Design the rear housing of a three-pole 600 V breaker, 8 kV impulse; 60,000 a year. It carries everything and faces hot arc gas. Datum: centre line (x), lower edge (y), panel (z), in mm.

- Panel: M4 screws at x ±17.5, y 10.5 and 149.5.
- Three pole boxes, 28.5 wide at x −35, 0, 35: y 50 to 138, z 2.5 to 54.5. Between them, the gaps are free above y 118. Arc gas leaves them through ports 16.2 wide, at z 44 to 51 in the upper ends and z 6 to 13 in the lower ends.
- Line bars 18 wide, z 15.5 to 19.5, run up to y 159. Lug palms 24 wide lie on them, down to y 138.1. M8 bolts at y 149.5 clamp them, with the nuts behind the bars.
- Middle cover: joint at z 44 up to y 106, sloping from (114, 41) to (136, 61.5), then z 61.5. Its 2.9 tapping screws are at x ±17.5, y 42.5 and 141.2.
- Pocket caps: tongues 14 wide slide in from the front, y 150.6 to 160. Their keys are 16.2 wide, y 150.6 to 152.4.
- Phase barriers slide between the poles' upper ends.
- Trip unit: below y 48, in front of z 17.5 up to y 23 and of z 13 above that, clear of the cover's lower screws.
- Accessory wires pass each side at y 84 to 89; there the outer boxes are cut back to x ±46.4 behind z 15.

Outside: 160 × 105.

Arc gas, insulation and stiffness point to a thermoset, so the base is compression-moulded BMC. The core forms the pole room from the front, and slides form the lug pockets and the gas ducts under the trip unit. The ducts reach z 10.9 at the boxes, so they meet 5 of the lower ports' 7 mm. That leaves 80 mm² a pole, close to the 85 mm² of the twelve 3 mm baffle holes inside each port.

The room's mouth is 99.4 to 99.7 mm wide, so the 98.5 mm pack fits with at least 0.4 mm a side. Draft of 0.5° closes that to under 0.1 mm at the floor, which centres the boxes. The pack can't drop straight in: from y 149 up, the front is open only 14.4 mm wide, for the cap tongues, and the line bars are 18 mm. It enters 11 mm low, passing the sill above the trip unit's bay with under 0.2 mm a side, slides up with its bars behind z 49, then drops home. The side walls come out at about 2.5 mm, as does the floor, but at about 1.9 mm in the side recesses (y 81 to 106) and at the rebates along the sloping joint, and at 1.4 mm round the wire notches.

In the free gaps above y 118, walls 5.2 mm thick at the root stand between the line bars. The lug pockets narrow from 25.2 to 24.8 mm, which still clears a 24 mm palm. Grooves beside the cap tongues take keys.

Behind each line bar, a slot 18.6 mm wide takes the nut and stops at a floor, z 2.5. If it ran right through the back, a nut of 6.8 mm and a bolt end of about 2.5 mm would leave 15.5 − 9.3 = 6.2 mm of air to a metal panel, and an 8 kV impulse needs 8 mm. With the floor, the shortest way runs from the nut's corner round the floor's upper edge: √(2.5² + 6.2²) + 2.5 = 9.2 mm. The slots in the lower legs have the same floor, which keeps the ducts' gas off the panel behind them. The back lies on the panel from y 6 to 154.2. Beyond that it stands at z 2 and the floors would be 0.5 mm, too thin to mould, so behind the slots it comes down to z 0 as far as the ends, y 4.2 and 159.5.

BMC is too brittle for snaps, so the cover is screwed down. The 2.9 mm screws cut into 2.5 mm holes, 12 mm deep.

CAD program (build123d, mm):

```python
"""Base."""

from build123d import *

WIDTH = 105
HEIGHT = 160
PITCH = 35
DRAFT = 0.5
SHUT_OFF = 3
FIT = 0.1
HALF, SIDES, CUT = WIDTH / 2, (-1, 1), Mode.SUBTRACT
POLES, GAPS = (-PITCH, 0, PITCH), (-PITCH / 2, PITCH / 2)
BAY_Y = 48
ROOM_Y = 138.8
POCKET_Y = 140.6
SOCKET_Y = 149
SHOULDER_Y = 155.5
BACK_Z, FLOOR_Z, BAY_Z, LEG_Z, SILL_Z, SEAM_Z, SOCKET_Z, TOP_Z = 2, 2.5, 13, 17.5, 26, 44, 49, 61.5
DECK_Z = 78
ROOM_X, POCKET_X, RIB_X, TONGUE_X, STRIP_X = 49.85, 12.6, 9.3, 7, 51.2
RECESS_Y, RECESS, LEG_Y, KEY_Y = (81, 106), 0.6, 18.5, (150.6, 152.4)
POLE_X, BEAD_X, BEAD, SOCKET_X, REBATE_X = 14.7, 15.8, 2.4, 11.3, 51.6
SLOPE = [(114, 41), (136, TOP_Z)]  # the joint between base and middle cover rises here
MOUNT_Y = (10.5, 149.5)
LOWER_MOUNTS, UPPER_MOUNTS = [[(x, y) for x in GAPS] for y in MOUNT_Y]
POST_Y = 38.8
NOTCH_X, NOTCH_Y, NOTCH_Z, NOTCH_WALL = 48.1, (84.3, 89.2), 11, 1.4  # wire notches in the sides
CASE_SCREWS = [(42.5, SEAM_Z), (141.2, TOP_Z)]  # height and depth of the joint under each pair
ROTOR = Vector(94, 28.5)
CASSETTE = (88, 52)
CASSETTE_TOP = ROTOR.Y + CASSETTE[1] / 2
BAR_W = 18
BAR_T = 4
BAR_BEND = 4
LOOP = Vector(24, -14.5)
JOG = 9.5
TERMINAL_BACK = LOOP.Y - BAR_BEND - BAR_T + JOG
END_VIEW = Plane.XZ.rotated((0, 0, 180))  # looks along the height of a case piece


def extruded(start, end, mode=Mode.ADD, plane=Plane.XY, taper=0):
    """Extrudes the sketch that is drawn inside its loop, which runs once, from one level over the plane to another."""
    with BuildSketch(mode=Mode.PRIVATE) as sketch:
        yield sketch
    solids = extrude(sketch.sketch, abs(end - start), dir=(0, 0, 1), mode=Mode.PRIVATE).solids()
    if taper:
        solids = [s.draft(s.faces().filter_by(Plane.XY, reverse=True), Plane.XY, taper) for s in solids]
    add([plane.offset(start).location * (s if end > start else s.mirror(Plane.XY)) for s in solids], mode=mode)


def drafted(start, end, mode=Mode.ADD, plane=Plane.XY):
    """A moulded boss or pocket, which narrows towards its end."""
    return extruded(start, end, mode, plane, DRAFT)


def rect(x0, x1, y0, y1, r=0, mode=Mode.ADD):
    with Locations(((x0 + x1) / 2, (y0 + y1) / 2)):
        size = abs(x1 - x0), abs(y1 - y0)
        RectangleRounded(*size, r, mode=mode) if r else Rectangle(*size, mode=mode)


def bands(centres, half, y0, y1, r=0, mode=Mode.ADD):
    for x in centres:
        rect(x - half, x + half, y0, y1, r, mode)


def discs(d, *centres, mode=Mode.ADD):
    with Locations(*centres):
        Circle(d / 2, mode=mode)


def outline(*points, r=0, mode=Mode.ADD):
    with BuildSketch(mode=Mode.PRIVATE) as shape:
        Polygon(*points, align=None)
        if r:
            fillet(shape.vertices(), r)
    add(shape.sketch, mode=mode)


def both(x):
    return -x, x


def pair(x, y):
    return (-x, y), (x, y)


def pole_end(x, y):
    """The beaded end of a pole, which phase barriers and terminal covers slide on."""
    bands([x], BEAD_X, y, y + BEAD, r=1)


def case_outline():
    outline((-HALF, 5.5), (-STRIP_X, HEIGHT - SHOULDER_Y), (STRIP_X, HEIGHT - SHOULDER_Y), (HALF, 5.5),
            (HALF, 154), (STRIP_X, SHOULDER_Y), (-STRIP_X, SHOULDER_Y), (-HALF, 154))
    bands(POLES, POLE_X, 0, HEIGHT)
    low, high = RECESS_Y
    for s in SIDES:
        outline((s * HALF, low), (s * (HALF - RECESS), low + 1), (s * (HALF - RECESS), high - 1), (s * HALF, high), mode=CUT)


def joint_profile():
    """All that lies in front of the base, seen from the side."""
    outline((-30, LEG_Z), (BAY_Y - 0.7, LEG_Z), (BAY_Y + 0.3, SEAM_Z), (RECESS_Y[1], SEAM_Z), (108, SLOPE[0][1]), *SLOPE,
            (HEIGHT + 30, TOP_Z), (HEIGHT + 30, 120), (-30, 120))


def terminal_pockets(mode=Mode.ADD):
    """Pockets with grooved ribs, and the oblong sockets for a terminal cover."""
    for _ in drafted(HEIGHT, POCKET_Y, mode, END_VIEW):
        bands(POLES, RIB_X, FLOOR_Z, 20)  # the floor insulates nut and bolt from the panel
        bands(POLES, POCKET_X, 6.5, 10.5)
        bands(POLES, POCKET_X, 13.5, SOCKET_Z)
    face = ROTOR.Y + TERMINAL_BACK + BAR_T
    for _ in drafted(POCKET_Y, ROOM_Y - 1, mode, END_VIEW):  # room for the palm of a 120 mm2 lug
        bands(POLES, POCKET_X - 0.2, face - 0.5, face + 9)
    sockets = [x + s * SOCKET_X for x in POLES for s in SIDES]
    for _ in extruded(HEIGHT, HEIGHT - 1.8, mode, END_VIEW, taper=12):
        bands(sockets, 2.7, 51.3, 59.5, r=0.8)
    for _ in drafted(HEIGHT, HEIGHT - 6, mode, END_VIEW):
        bands(sockets, 1.9, 53, 58)


def cap_ways(mode=Mode.ADD):
    for _ in drafted(TOP_Z, SOCKET_Z - 1, mode):
        bands(POLES, POCKET_X - 0.5, POCKET_Y - 0.3, SOCKET_Y)
        bands(POLES, TONGUE_X + 0.2, SOCKET_Y, HEIGHT + 1)
        bands(POLES, TONGUE_X + 1.3, KEY_Y[0] - 0.2, KEY_Y[1] + 0.2)  # grooves for the caps' keys


def leg_gaps(mode=Mode.ADD):
    for _ in drafted(0, LEG_Y, mode, END_VIEW):
        bands(POLES, RIB_X, FLOOR_Z, LEG_Z + 1)
        for z in ((FLOOR_Z, 9.5), (12, 15)):
            bands(POLES, POCKET_X, *z)
    for _ in drafted(LEG_Y, BAY_Y + 2, mode, END_VIEW):  # gas ducts under the bay
        bands(POLES, RIB_X - 0.5, FLOOR_Z + 0.5, BAY_Z - 1.8)


def rebates(mode=Mode.ADD):
    for s in SIDES:
        for _ in extruded(s * REBATE_X, s * WIDTH, mode, Plane.YZ):  # along the sloping joint
            outline((107, 42), (108, 38.5), (115, 38.5), (131, 53.5), (131.5, 59))


def wire_notches(mode=Mode.ADD):
    for _ in extruded(0, NOTCH_Z, mode, taper=SHUT_OFF):
        bands(both(HALF), HALF - NOTCH_X, *NOTCH_Y)


with BuildPart() as base:
    for _ in drafted(DECK_Z, BACK_Z):
        case_outline()
    for _ in drafted(TOP_Z, BACK_Z):
        bands(POLES, BEAD_X, HEIGHT - BEAD - 0.4, HEIGHT, r=1.1)
    for _ in drafted(LEG_Z, BACK_Z):
        for x in POLES:
            pole_end(x, 0)
    for _ in drafted(BACK_Z, 0):  # pad that lies on the panel
        rect(*both(50.6), 6, 154.2)
    for _ in drafted(TOP_Z, 0):  # backs the floors of the slots as far as the poles' ends
        bands(POLES, POCKET_X + 1, 3, HEIGHT)
    for _ in extruded(*both(WIDTH), CUT, Plane.YZ):
        joint_profile()
        outline((-1, 0), (4.2, 0), (4, 6), (-1, 6))
    rebates(CUT)
    for _ in drafted(TOP_Z, FLOOR_Z, CUT):  # room for the cassettes
        rect(*both(ROOM_X), 2 * ROTOR.X - ROOM_Y, ROOM_Y, r=1)
    for _ in drafted(SEAM_Z, SILL_Z, CUT):
        rect(*both(ROOM_X - 0.3), BAY_Y - 2, BAY_Y + 4)
    for _ in drafted(LEG_Z, BAY_Z, CUT):  # floor of the trip unit's bay
        rect(*both(ROOM_X), LEG_Y + 4.2, BAY_Y - 0.7)
    for low, top in ((119, CASSETTE_TOP - FIT), (ROOM_Y - 2.6, TOP_Z)):  # walls between the line conductors
        for _ in drafted(FLOOR_Z, top):
            bands(GAPS, 2.6, low, ROOM_Y + 1.5, r=1)
    for _ in drafted(FLOOR_Z, NOTCH_Z + NOTCH_WALL):  # walls behind the wire notches
        bands(both(NOTCH_X + 0.5), NOTCH_WALL + 0.5, NOTCH_Y[0] - NOTCH_WALL, NOTCH_Y[1] + NOTCH_WALL)
    for _ in drafted(BAY_Z, SEAM_Z):  # screw posts
        bands(GAPS, 3.2, POST_Y, BAY_Y + 1.5, r=1.5)
    for _ in drafted(TOP_Z, ROTOR.Y + TERMINAL_BACK, CUT):  # seats of the terminals
        bands(POLES, BAR_W / 2 + 0.7, ROOM_Y - 2, POCKET_Y + 1)
    terminal_pockets(CUT)
    cap_ways(CUT)
    leg_gaps(CUT)
    wire_notches(CUT)
    for _ in drafted(LEG_Z, LEG_Z - 1.5, CUT):
        bands(GAPS, 3.6, -1, LEG_Y + 5)
    for _ in drafted(LEG_Z - 1.5, LEG_Z - 1):
        discs(6.8, *LOWER_MOUNTS)
    for _ in drafted(LEG_Z, 0, CUT):
        discs(4.8, *LOWER_MOUNTS)
    for _ in drafted(0, LEG_Z, CUT):
        bands(GAPS, 1.1, 4, 6.7)
    for _ in drafted(TOP_Z, LEG_Z, CUT):
        discs(5.3, *UPPER_MOUNTS)
    for _ in drafted(0, LEG_Z, CUT):
        discs(5.4, *UPPER_MOUNTS)
    for y, z in CASE_SCREWS:
        for _ in extruded(z, z - 12, CUT):
            discs(2.5, *pair(GAPS[1], y))

result = base.part
```
